- What it does: passes the lifting force from a panel handle to two threaded rods that carry heavy works below.
- Datum: the panel's underside; the line through both rods' axes; the middle between them.
- Rods: M8, 90 mm each side of the middle, ending 2.5 mm below the panel. Each has an 8 mm high nut under and over this part, by which its height is set.
- Handle screws: M4 x 35 from below, 44 mm each side, 4.5 mm outboard of the rods' line. They pass this part and 3 mm of panel, and need about 7 mm in the handle.
- Load: 500 N on one handle, if the other slips.
- Room: instruments 9.5 mm inboard of the rods' line, case wall 10.5 mm outboard, corner fittings, with their rivets' tails, 104 mm each side of the middle.
- Needed: 800 a year.

The part is a short beam pressed up against the panel, with the rods' upper nuts under the same panel. So its ends must be lower than its middle. I take 16 x 25 mm flat bar, 200 mm long, and step the ends down to 12 mm beyond 78 mm from the middle. That leaves 13 mm above them for an 8 mm nut and the rod's end. The 25 mm middle also suits the M4 x 35 screws, which have 7 mm left for the handle.

Each screw pulls 250 N, 46 mm from its rod. Across the screw hole the stress is 11,500 N mm / 1,200 mm3, under 10 MPa, and at the step about 8 MPa. Aluminium 6061-T6 is ample.

The 16 mm width fits the 20 mm between instruments and wall. Both pairs of holes are off its centre line, by 1 mm and 3.5 mm, to meet rods and handle. It is sawn, milled at the ends and drilled.

The part in CadQuery (millimetres):

```python
"""Bearer. Z = 0 is its lower face, 25 mm below the panel's underside.
Y = 0 is its centre line, 1 mm outboard of the rods' line; +Y points outboard."""

import cadquery as cq

CLEAR = {3: 3.4, 4: 4.5, 5: 5.5, 8: 9, 10: 11}  # clearance holes
BOW_X = 183.5
BOW_PITCH = 88
TIE = 90
HANGER_X = 179
BEARER, BEARER_X, BEARER_STEP, BEARER_END = (200, 16, 25), 180, 78, 12
BEARER_HOLES = {CLEAR[8]: (TIE, HANGER_X - BEARER_X), CLEAR[4]: (BOW_PITCH / 2, BOW_X - BEARER_X)}

length, width, height = BEARER
bearer = (
    cq.Workplane("XY")
    .box(length, width, BEARER_END, centered=(True, True, False))
    .union(cq.Workplane("XY").box(2 * BEARER_STEP, width, height, centered=(True, True, False)))
)
for d, (x, y) in BEARER_HOLES.items():
    holes = cq.Workplane("XY").pushPoints([(-x, y), (x, y)]).circle(d / 2).extrude(height)
    bearer = bearer.cut(holes)

result = bearer
```
